- Closes the rear of a servo motor over its encoder and carries the encoder's receptacle. Washdown, IP65.
- Datum: the rear shield's flat joint face, z rearward from it, y up from the shaft axis.
- Shield: face 117 across, with a pad 54 wide up to y = 64; locating lip 92 outside, 2.5 high; three M3 threads on a 108 circle at 30, 150 and 270 degrees.
- Inside: encoder 56 across, to z = 36; its leads loop up to z = 49.
- Receptacle, pointing up: flange 50.8 square, M3 screws 39.7 apart, back 40 across and 14 deep.
- Both joints have 1 mm flat gaskets, to be squeezed to 0.8. The cap must be earthed through bare metal.
- Room: z up to 80, y up to 75 without the receptacle.
- 20,000 a year.

A round pot with a pedestal, drafted one way and with one side opening, suits die casting in A380. One slide forms the pedestal's top and its hole. The receptacle's 50.8 flange sets the pedestal's width, 54, and the cap's length, 54.8 with its land. The round wall is about 3 mm thick.

The gasket lies in a recess 0.8 deep and 102 across. Outside it the cap lands on the shield, which earths it and fixes the squeeze; the three screws stand outside the seal. Above y = 38 there is no land, only gasket. The bore fits the shield's 92 lip. On top, four corner pads do the same for the receptacle.

Its M3 threads are 7.8 deep and must not open into the room, so the room's upper corners are vaulted at 13 mm radius, which leaves metal under each hole. Twenty-two low ribs run along the draw.

CAD program (build123d, mm):

```python
"""Encoder cap. z = 0 is its face on the gasket, 0.8 rearward of the shield's joint face."""

import math
from functools import cache
from build123d import *

STOCK = 0.5  # on cast faces that are machined
DRAFT = 1.5
DRAFT_INSIDE = 3
PITCH = {2.5: 0.45, 3: 0.5, 4: 0.7, 6: 1}
CLEAR = {2.5: 2.9, 3: 3.4, 4: 4.5, 6: 6.6}
DRILL_POINT = 140
GASKET_GAP = 0.8
FRAME = 130
THIRDS = (30, 150, 270)
LIP_D = 92
LIP_H = 2.5
CAP_D, CAP_L, CAP_DRAFT, CAP_WALL = 97, 54, 1, 3
CAP_FLANGE_D = 107
CAP_FLANGE_T = 4
CAP_PCD = 108
CAP_EAR_R = 5
CAP_COLLAR_D, CAP_COLLAR_H, CAP_EDGE_R = 102, 8, 1.2
CAP_RIB_PLACES, CAP_RIB_H, CAP_RIB_ROOT, CAP_RIB_TIP = 28, 2.2, 5.4, 1.8
PEDESTAL_W, PEDESTAL_TOP = 54, 65
PEDESTAL_ROOF, PEDESTAL_VAULT_R, PEDESTAL_PIN_L = 7, 13, 16  # the vaulted corners keep the receptacle's threads blind
CAP_SOCKET_Z = 28.5
CAP_LAND_D = 102
CAP_LAND_TOP = 38
BOX_W = 54
SHELL_HOLES = 39.7
SHELL_THREAD = 7.8
SHELL_PAD_R = 2.7  # the flange is screwed down on four bare pads, which earth it and set the gasket's squeeze
SHELL_HOLE_D = 43
SHELL_CORE_L = 7


def polar(radius, angle):
    return radius * math.cos(math.radians(angle)), radius * math.sin(math.radians(angle))


def circle_of(diameter, angles):
    return [polar(diameter / 2, angle) for angle in angles]


def lean(depth, angle):
    return depth * math.tan(math.radians(angle))


SHELL_SCREWS = [(x * SHELL_HOLES / 2, y * SHELL_HOLES / 2) for x, y in ((1, 1), (-1, 1), (-1, -1), (1, -1))]


def section(*points):
    """A half section through (radius, z) points; a third number rounds that corner."""
    with BuildSketch(Plane.XZ) as half:
        Polygon(*[point[:2] for point in points], align=None)
        for r, z, radius in (point for point in points if len(point) == 3):
            fillet(half.vertices().sort_by_distance((r, z, 0))[0], radius)
    return half.sketch


def drill_depth(size, thread):
    return thread + 3 * PITCH[size]


@cache
def tapped_hole(size, thread):
    """A blind tapped hole from z = 0 downward, with its tap drill and the drill's point."""
    core, deep = (size - PITCH[size]) / 2, drill_depth(size, thread)
    with BuildPart() as hole:
        revolve(section((0, 0), (size / 2, 0), (size / 2, -thread), (core, -thread), (core, -deep), (0, -deep - lean(core, 90 - DRILL_POINT / 2))), Axis.Z)
    return hole.part


def keyhole(diameter, width, top):
    """A circle with the connector pedestal on it."""
    with BuildSketch() as outline:
        Circle(diameter / 2)
        Rectangle(width, top, align=(Align.CENTER, Align.MIN))
    return outline.sketch


def shell_pads(play=0.0):
    """The four corners on which a receptacle's flange stands, each round its screw."""
    with BuildSketch() as pads, Locations([(x * 1.5, y * 1.5) for x, y in SHELL_SCREWS]):
        side = SHELL_HOLES / 2 + 2 * (SHELL_PAD_R + play)
        RectangleRounded(side, side, SHELL_PAD_R + play)
    return pads.sketch


@cache
def shell_gasket_seat():
    """What is milled away between the pads; z = 0 under the gasket."""
    with BuildPart() as seat:
        with BuildSketch():
            Rectangle(BOX_W + 10, BOX_W + 10)
            add(shell_pads(), mode=Mode.SUBTRACT)
        extrude(amount=GASKET_GAP + STOCK)
    return seat.part


def shell_screw_cores(cast_face):
    """Short pins that lead the tap drill into the heavy corners under a receptacle."""
    with BuildPart() as pins:
        with BuildSketch(cast_face), Locations(SHELL_SCREWS):
            Circle((3 - PITCH[3]) / 2)
        extrude(amount=-SHELL_CORE_L, taper=4)
    return pins.part


def inside_of(contour):
    """What the lathe takes out of a bore."""
    return section((0, contour[0][1]), *contour, (0, contour[-1][1]))


CAP_TOP = Plane((0, PEDESTAL_TOP, CAP_SOCKET_Z), x_dir=(0, 0, 1), z_dir=(0, 1, 0))
CAP_CAST_FACE, CAP_CAST_TOP = -GASKET_GAP - STOCK, CAP_TOP.offset(GASKET_GAP + STOCK)
CAP_PILOT_CONTOUR = [
    (CAP_LAND_D / 2, -GASKET_GAP), (CAP_LAND_D / 2, 0), (LIP_D / 2 + 0.3, 0), (LIP_D / 2, 0.3), (LIP_D / 2, LIP_H), (LIP_D / 2 - 1, LIP_H)]
CAP_ROOM = (LIP_D - 2 * STOCK, PEDESTAL_W - 2 * CAP_WALL - 1, PEDESTAL_TOP - PEDESTAL_ROOF)


def cap_flange():
    """The flange with its three ears, and the collar from which the ribs rise."""
    with BuildPart() as flange:
        with BuildSketch(Plane.XY.offset(CAP_CAST_FACE)) as outline:
            Circle(CAP_FLANGE_D / 2)
            with Locations(circle_of(CAP_PCD, THIRDS)):
                Circle(CAP_EAR_R)
            fillet([v for v in outline.vertices() if abs(math.hypot(v.X, v.Y) - CAP_FLANGE_D / 2) < 0.01 and abs(v.Y) > 1], 2)
        extrude(amount=CAP_FLANGE_T - CAP_CAST_FACE, taper=DRAFT_INSIDE)
        fillet(flange.faces().sort_by(Axis.Z)[-1].edges(), CAP_EDGE_R)
        collar = CAP_COLLAR_D / 2
        revolve(section((0, 0), (collar + lean(CAP_COLLAR_H, DRAFT), 0), (collar, CAP_COLLAR_H, CAP_EDGE_R), (0, CAP_COLLAR_H)), Axis.Z)
    return flange.part


def cap_room():
    """The core's shape inside the cap."""
    with BuildPart() as room:
        with BuildSketch(Plane.XY.offset(CAP_CAST_FACE)) as outline:
            add(keyhole(*CAP_ROOM))
            fillet(outline.vertices().group_by(Axis.Y)[-1], PEDESTAL_VAULT_R)
            fillet([v for v in outline.vertices() if v.Y > 1 and abs(math.hypot(v.X, v.Y) - CAP_ROOM[0] / 2) < 0.01], 3)
        extrude(amount=CAP_L - CAP_WALL - CAP_CAST_FACE, taper=1.4)
        fillet(room.faces().sort_by(Axis.Z)[-1].edges(), 1.2)
    return room.part


@cache
def cap_casting():
    """Die cast, parted at the joint face; a slide forms the pedestal's top and its holes."""
    flank = math.degrees(math.atan2(CAP_RIB_H + 0.4, (CAP_RIB_ROOT - CAP_RIB_TIP) / 2))
    with BuildPart() as casting:
        with BuildSketch(Plane.XY.offset(CAP_CAST_FACE)) as outline:
            add(keyhole(CAP_D, PEDESTAL_W, PEDESTAL_TOP + 3))
            # Ribs all round, except where the pedestal stands
            for angle in ((k + 0.5) * 360 / CAP_RIB_PLACES for k in range(CAP_RIB_PLACES)):
                if abs(angle - 90) > 40:
                    with Locations(polar((CAP_D + CAP_RIB_H) / 2 - 0.2, angle)):
                        Trapezoid(CAP_RIB_ROOT, CAP_RIB_H + 0.4, flank, rotation=angle - 90)
            fillet([v for v in outline.vertices() if abs(math.hypot(v.X, v.Y) - CAP_D / 2) < 0.01], 3)
        extrude(amount=CAP_L - CAP_CAST_FACE, taper=CAP_DRAFT)
        split(bisect_by=CAP_CAST_TOP, keep=Keep.BOTTOM)
        add(cap_flange())
        add([cap_room(), shell_screw_cores(CAP_CAST_TOP)], mode=Mode.SUBTRACT)
        with BuildSketch(CAP_CAST_TOP):
            Circle(SHELL_HOLE_D / 2 + 0.5)
        extrude(amount=-PEDESTAL_PIN_L, taper=DRAFT_INSIDE, mode=Mode.SUBTRACT)
    return casting.part


@cache
def make_encoder_cap():
    with BuildPart() as cap:
        add(cap_casting())
        split(bisect_by=Plane.XY.offset(-GASKET_GAP))
        split(bisect_by=CAP_TOP.offset(GASKET_GAP), keep=Keep.BOTTOM)
        revolve(inside_of(CAP_PILOT_CONTOUR), Axis.Z, mode=Mode.SUBTRACT)
        with Locations((0, CAP_LAND_TOP)):
            Box(FRAME, PEDESTAL_TOP, 2 * GASKET_GAP, align=(Align.CENTER, Align.MIN, Align.MAX), mode=Mode.SUBTRACT)
        with Locations(circle_of(CAP_PCD, THIRDS)):
            Hole(CLEAR[3] / 2, CAP_FLANGE_T)
        with Locations(CAP_TOP):
            add(shell_gasket_seat(), mode=Mode.SUBTRACT)
        with Locations(CAP_TOP.offset(GASKET_GAP)), Locations(SHELL_SCREWS):
            add(tapped_hole(3, SHELL_THREAD), mode=Mode.SUBTRACT)
    return cap.part


result = make_encoder_cap()
```
